The robot's head is a shell in two halves round a screen. This job is the front half; 60 a year, in customers' colours.

Datum: centre of the nodding axis; x sideways, y rearwards, z up.
- Rear half: meets yours at y 0, where the head is about 250 wide and runs from z −36 to 165. Its screws arrive at x ±104, z 20 and 96.
- Face: a bonded rim, 227 x 187 outside, with a rounded-oval outline, lies against your front edge at y −100, centred at z 58. A mask of 220 x 180 behind it reaches back to y −93.
- Microphones: four, on a 50 mm circle centred at y −40, at 45 degrees to the axes, 152 up, listening upwards.
- Neck: a column 58 wide and 48 deep, its top at z −29.5. The head nods 20 degrees each way over it, with 2 N m, 4 at peak, and yields to a hand.

Visitors will touch it.

The half is an open ring: the face closes it in front and the rear half behind. It is double-curved and must take any paint, so I have it sintered in PA12 with a 2.5 mm wall, then filled and painted.

The front edge is 228 x 188 mm, half a millimetre proud of the rim all round, and the rim is bonded to its end face. Inside the edge, the mask has at least 1 mm of room. From there the shell swells to 252 mm wide, so the head looks round and not like a box behind a screen.

Four lugs on the side walls have 2.3 mm pilot holes for tapping screws, which come from behind, so none shows in front.

Four 2.5 mm ports in the crown stand over the microphones.

The neck opening is 64 mm wide, 3 mm clear on each side, and reaches 66 mm forward. At full nod the column needs about 24 / cos 20° + 36 x tan 20° = 39 mm, which leaves 27 mm along the shell's floor, or 27 x cos 20° = 25 mm square to the column.

A visitor's finger fits into the gap in front of the column, which closes from 42 mm to 25 mm as the head nods. 25 mm is what ISO 13854 asks for a finger. An opening that reached only 53 mm forward would close to 14 mm and pinch it: the edge of the opening lies 36 mm below the axis, so the nod's peak of 4 N m would press with 4 / 0.036 = 111 N. ISO/TS 15066 allows 140 N on a finger, but it is written for workers at industrial robots, not for visitors.

Behind the column the gap closes in the same way when the head tips back, so I ask the rear half's designer to let the opening reach 66 mm there too.

The part in CadQuery (millimetres):

```python
"""Head front."""

import math
import cadquery as cq

FAR = 400  # a cutting tool's reach past the piece
WALL = 2.5  # shells

FACE_Y = -100
FACE_Z = 58
HEAD_TIES = [(x, z) for x in (-104, 104) for z in (FACE_Z - 38, FACE_Z + 38)]
MIC_AT = (-40, 146)
HEAD_ROWS = [(FACE_Y, -114, 114, -36, 152, 3, FACE_Z), (-86, -122, 122, -36.5, 159, 2.9, FACE_Z), (-58, -126, 126, -36.5, 165, 2.8, FACE_Z),
             (-10, -125, 125, -36, 166, 2.7, FACE_Z), (28, -121, 121, -35, 161, 2.6, FACE_Z), (108, -115, 115, -30, 153, 2.5, FACE_Z)]
DOME = 62  # depth of the rounded rear end


def section(y, x0, x1, z0, z1, n, mid):
    """The outline across Y at y: x0 to x1 wide at height mid, z0 to z1 high. n: 2 an ellipse, 6 nearly square."""
    x, half, edges = (x0 + x1) / 2, (x1 - x0) / 2, []
    for high in (z1 - mid, z0 - mid):
        turns = [k * math.pi / 400 for k in range(401)]
        fine = [(x - half * math.copysign(abs(math.cos(t)) ** (2 / n), math.cos(t)), y, mid + high * round(math.sin(t), 12) ** (2 / n)) for t in turns]
        run = [0]
        for a, b in zip(fine, fine[1:]):
            run.append(run[-1] + math.dist(a, b))
        between = []
        for k in range(1, 12):
            s = run[-1] * k / 12
            i = sum(r <= s for r in run) - 1
            a, b = cq.Vector(fine[i]), cq.Vector(fine[i + 1])
            between.append(a + (b - a) * ((s - run[i]) / (run[i + 1] - run[i])))
        ways = [cq.Vector(0, 0, math.copysign(run[-1] / 12, way * high)) for way in (1, -1)]
        edges.append(cq.Edge.makeSpline([cq.Vector(fine[0]), *between, cq.Vector(fine[-1])], tangents=ways, parameters=list(range(13)), scale=False))
    return cq.Wire.assembleEdges(edges)


def rounded(row, depth):
    """Rows that close the rear end with a dome over depth."""
    y, x0, x1, z0, z1, n, mid = row
    x, out = (x0 + x1) / 2, []
    for f in (1, 0.99, 0.97, 0.93, 0.87, 0.8, 0.7, 0.6, 0.5, 0.4, 0.3, 0.2, 0.12):
        out.append((y - depth * (1 - math.sqrt(1 - f * f)), x + (x0 - x) * f, x + (x1 - x) * f,
                    mid + (z0 - mid) * f, mid + (z1 - mid) * f, n, mid))
    return out


def even(rows, count=22):
    """Rows at even steps, on curves that pass through the given ones and never overshoot them."""
    steps = [math.hypot(b[0] - a[0], max(abs(v - u) for u, v in zip(a[1:5], b[1:5]))) for a, b in zip(rows, rows[1:])]
    rates = [[(v - u) / h for u, v in zip(a, b)] for a, b, h in zip(rows, rows[1:], steps)]
    slopes = [rates[0], *([2 * p * q / (p + q) if p * q > 0 else 0 for p, q in zip(a, b)] for a, b in zip(rates, rates[1:])), rates[-1]]
    out = []
    for i in range(count):
        s, k = i * sum(steps) / (count - 1), 0
        while k < len(steps) - 1 and s > steps[k]:
            s, k = s - steps[k], k + 1
        t, h = s / steps[k], steps[k]
        out.append([(1 + 2 * t) * (1 - t) ** 2 * a + t * (1 - t) ** 2 * h * p + t * t * (3 - 2 * t) * b + t * t * (t - 1) * h * q
                    for a, b, p, q in zip(rows[k], rows[k + 1], slopes[k], slopes[k + 1])])
    return out


def skin(rows, wall=0.0):
    """A smooth solid through rows, or with wall the room inside it, open at the front."""
    if wall:
        near = [(rows[max(k - 1, 0)], rows[min(k + 1, len(rows) - 1)]) for k in range(len(rows))]
        rows = [(r[0], *(r[i] + wall * math.hypot(1, (b[i] - a[i]) / (b[0] - a[0])) * (1 if i % 2 else -1) for i in range(1, 5)), *r[5:]) for r, (a, b) in zip(rows, near)]
        rows[0] = (rows[0][0] - 1, *rows[0][1:])
    last = (rows[-1][0] - wall, *rows[-1][1:])
    rows = rows[:-1] + rounded(last, DOME - wall)
    return cq.Workplane(obj=cq.Solid.makeLoft([section(*r) for r in even(rows)], bool(wall)))


# the ties' bosses, on the side walls
lugs = (
    cq.Workplane("XY")
    .pushPoints([(136.5, -3, z) for x, z in HEAD_TIES if x > 0])
    .box(75, 18, 10)
    .edges("|Y and <X")
    .fillet(4.9)
)
lugs = lugs.union(lugs.mirror("YZ"))

neck = cq.Workplane("XY", origin=(0, 0, -60)).rect(64, 132).extrude(45).edges("|Z").fillet(8)
rear = cq.Workplane("XY").box(2 * FAR, FAR, 4 * FAR, centered=(True, False, True))

shell = skin(HEAD_ROWS).cut(skin(HEAD_ROWS, WALL).cut(lugs))
shell = shell.cut(neck)  # the neck opening leaves a finger 25 at full nod
shell = shell.cut(rear)

# 2.9 tapping screws from the other half shell
shell = shell.copyWorkplane(cq.Workplane("XZ")).pushPoints(HEAD_TIES).circle(1.15).cutBlind(9)
shell = shell.copyWorkplane(cq.Workplane("XZ")).pushPoints(HEAD_TIES).circle(1.7).cutBlind(0.4)

# microphone ports
ports = cq.Workplane("XY", origin=(0, *MIC_AT)).polarArray(25, 45, 360, 4).circle(1.25).extrude(40)

result = shell.cut(ports)
```
